The trays of a delivery robot hang between two legs, each an aluminium bar 40 mm deep inside a two-part cover. This is the left cover's inner half, 686 mm long. Along the leg from its foot, tray screws enter the bar at 20, 76, 147, 218, 289, 359, 430 and 501 mm. Each row has two screws with 6 mm shanks, 30 mm apart about the bar's middle, level when the leg leans 9 degrees back. The tray's bracket is clamped hard toward the bar and must not settle. A 7 mm hole, 17 mm above each pair, matches the other leg. The outer half meets this part 5.5 mm beyond the bar's inner face. Measured across, the leg is 113 mm deep at the foot and 64 at the top, and its rear edge is 5.5 mm behind the bar. Two screws at 655 mm, 22 mm apart about the bar's middle, pass through the bar; others may go into the outer half, but trays slide past 4 mm in front of the bar. It is fitted at 20 °C and used at 5 to 35. 2,000 a year.

A long visible face with 24 openings, bosses and a joint along both edges is a job for a mould. I use PC-ABS, 2.5 mm thick, which leaves 1.5 mm to the passing trays.

Plastic under a clamped bracket would creep. Each screw hole is therefore 9.5 mm wide, for an oval steel sleeve 2.6 mm long. It stands 0.1 mm proud, and the bracket bears on steel.

The liner hangs from its two top screws, so its length changes downward. Over 635 mm and 15 K either way, plastic and aluminium differ by about 0.5 mm, and shrinkage varies besides. All tray holes, and the 7 mm ones above them, are 2.2 mm longer than wide. The liner is free only until trays are fitted: their tight screws pin the sleeves, and the liner with them. Heat then strains the plastic by about 0.08 %, or 2 MPa, which it bears easily.

Three more screws go into the outer half. Their heads lie sunk by 3.2 mm, out of the trays' way. Tongues 1.1 mm thick along front and rear edges enter the outer half and keep the seam in line.

The model, in build123d:

```python
"""Left leg liner.

z runs up the leg from its foot, x outward from the robot's middle (the bar's inner face is at 202.5), and y to the rear from the bar's middle.
HOLE_ROWS are heights above the floor; the leg's foot is at 380.
"""

from math import radians, tan
from build123d import *

X = Vector(1, 0, 0)
Z = Vector(0, 0, 1)
SIDES = (1, -1)  # the robot's left and right


def both(*points):
    """Each point and its mirror image across the robot."""
    return [(side * p[0], *p[1:]) for p in points for side in SIDES]


THIN = 2.5
SEAM = 0.2  # each cover stands back this far from a seam
DRAFT = tan(radians(1))
CLEAR = {3: 3.4, 4: 4.5, 5: 5.5, 6: 6.6, 10: 10.5}  # clearance holes
LEAN, ARCH_Y, ARCH_Z = 9, 24, 380
ARCH = Pos(0, ARCH_Y, ARCH_Z) * Rot(-LEAN, 0, 0)
LEG_L = 686
INNER_X, PART_X, LEG_REAR, BAND_ANGLE, BEVEL_ANGLE = 200, 208, 25, 7, 27
LEG_FOOT, LEG_HEAD = (241, 219, -88, 26), (231, 216, -39, 10)  # outer face, edge of the front band, nose, width of the inner chamfer
HOLE_ROWS, HOLE_PAIR, HOLE_APEX, APEX_D = [400, *range(455, 876, 70)], 15, 17, 7
HOLE_SLIDE = 2.2  # a liner hangs from its top screws, so its tray holes and those above them are so much longer than wide, for its shrinkage and for heat
LIMITER = (9.5, 6.5, THIN + 0.1)  # an oval steel sleeve in each screw hole of the liners
LEG_SCREWS, LEG_TOP_SCREWS = [(-29, z) for z in (100, 267, 478)], both((11, 655))
LEG_SINK, LEG_BOSS_X = (6.2, 3.2), INNER_X + 5.7  # the screws between the trays lie sunk
TONGUE = (1.1, 2.5)


def rod(at, way, d, length, end_d=None):
    """A cylinder, or a cone that ends at end_d, from a point along a direction."""
    plane = Plane(Vector(*at), z_dir=way)
    return Solid.make_cone(d / 2, end_d / 2, length, plane) if end_d else Solid.make_cylinder(d / 2, length, plane)


def boss(at, way, d, length):
    """A moulded boss or core pin: d across at its tip, and growing by the draft toward its root."""
    return rod(at, way, d, length, d + 2 * DRAFT * length)


def block(x0, x1, y0, y1, z0, z1):
    return Solid.make_box(x1 - x0, y1 - y0, z1 - z0, Plane((x0, y0, z0)))


def ruled(*wires):
    return Solid.make_loft(list(wires), ruled=True)


def polygon(points):
    return Wire.make_polygon([Vector(*p) for p in points])


def inset_polygon(points, depth):
    """A convex section (counter-clockwise), drawn in by depth."""
    points, out = [Vector(*p) for p in points], []
    for a, b, c in zip(points[-1:] + points, points, points[1:] + points[:1]):
        m, n = Z.cross(b - a).normalized(), Z.cross(c - b).normalized()
        out.append(b + (m + n) * (depth / (1 + m.dot(n))))
    return [(p.X, p.Y) for p in out]


def leg_section(sizes, depth):
    """Across the left leg: inner face, chamfer, nose, front band, two bevels, outer face and rear."""
    outer, band, nose, chamfer_w = sizes
    band_y = nose + (band - PART_X) * tan(radians(BAND_ANGLE))
    bevel_y = band_y + (outer - 6 - band) * tan(radians(BEVEL_ANGLE))
    points = [(INNER_X, nose + chamfer_w), (PART_X - 3, nose + 3), (PART_X, nose), (band, band_y), (outer - 6, bevel_y), (outer, bevel_y + 7)]
    points += [(outer, LEG_REAR - 4.5), (outer - 3, LEG_REAR - 1.2), (PART_X, LEG_REAR + 0.5), (INNER_X + 3, LEG_REAR - 0.8), (INNER_X, LEG_REAR - 4)]
    return [(PART_X if outside[0] == PART_X else x, y) for outside, (x, y) in zip(points, inset_polygon(points, depth))]


def leg_body(depth):
    body = ruled(*(polygon((x, y, z) for x, y in leg_section(sizes, depth)) for sizes, z in ((LEG_FOOT, 0), (LEG_HEAD, LEG_L))))
    return body if depth else body & block(0, 300, -100, 100, SEAM, LEG_L - SEAM)


def row_y(z):
    """Where the frame's middle is at a height."""
    return ARCH_Y + (z - ARCH_Z) * tan(radians(LEAN))


def on_arch(y, z):
    p = (ARCH.inverse() * Pos(0, y, z)).position
    return p.Y, p.Z


TRAY_HOLES = [on_arch(row_y(z) + side * HOLE_PAIR, z) for z in HOLE_ROWS for side in SIDES]
APEX_HOLES = [on_arch(row_y(z), z + HOLE_APEX) for z in HOLE_ROWS]


def leg_lap(grow=0):
    """The liner's tongues along the nose and the rear seam; grown, the shell's rebates for them."""
    (t, high), bars = TONGUE, []
    for corner, out in ((2, -1), (8, 1)):
        section = [(0, 0.1 - 10 * grow), (high + grow, 0.15 - 10 * grow), (high + grow, t + 0.05 + grow), (0, t + 0.1 + grow)]
        ends = [(leg_section(sizes, THIN)[corner][1], z) for sizes, z in ((LEG_FOOT, 0), (LEG_HEAD, LEG_L))]
        bar = ruled(*(polygon((PART_X + x - (0 if x else grow), y + out * u, z) for x, u in section) for y, z in ends))
        bars.append(bar if grow else bar & block(0, 300, -100, 100, 1, LEG_L - 1))
    return bars


side = 1

with BuildPart() as liner:
    add(leg_body(0) & block(0, PART_X, -100, 100, -1, LEG_L + 1))
    add(leg_body(THIN), mode=Mode.SUBTRACT)
    add([boss((LEG_BOSS_X, y, z), -X, LEG_SINK[0] + 3.6, LEG_BOSS_X - INNER_X - 2) for y, z in LEG_SCREWS] + leg_lap())
    add([boss((INNER_X + LEG_SINK[1], y, z), -X, LEG_SINK[0], LEG_SINK[1] + 1) for y, z in LEG_SCREWS], mode=Mode.SUBTRACT)
    add([rod((INNER_X - 1, y, z), X, CLEAR[3], 7) for y, z in LEG_SCREWS + LEG_TOP_SCREWS], mode=Mode.SUBTRACT)
    with BuildSketch(Plane.YZ.offset(INNER_X - 1)):
        for places, d in ((TRAY_HOLES, LIMITER[0]), (APEX_HOLES, APEX_D)):
            with Locations(*places):
                SlotOverall(d + HOLE_SLIDE, d, rotation=90)
    extrude(amount=7, mode=Mode.SUBTRACT)
    if side < 0:
        mirror(about=Plane.YZ, mode=Mode.REPLACE)

result = liner.part
```
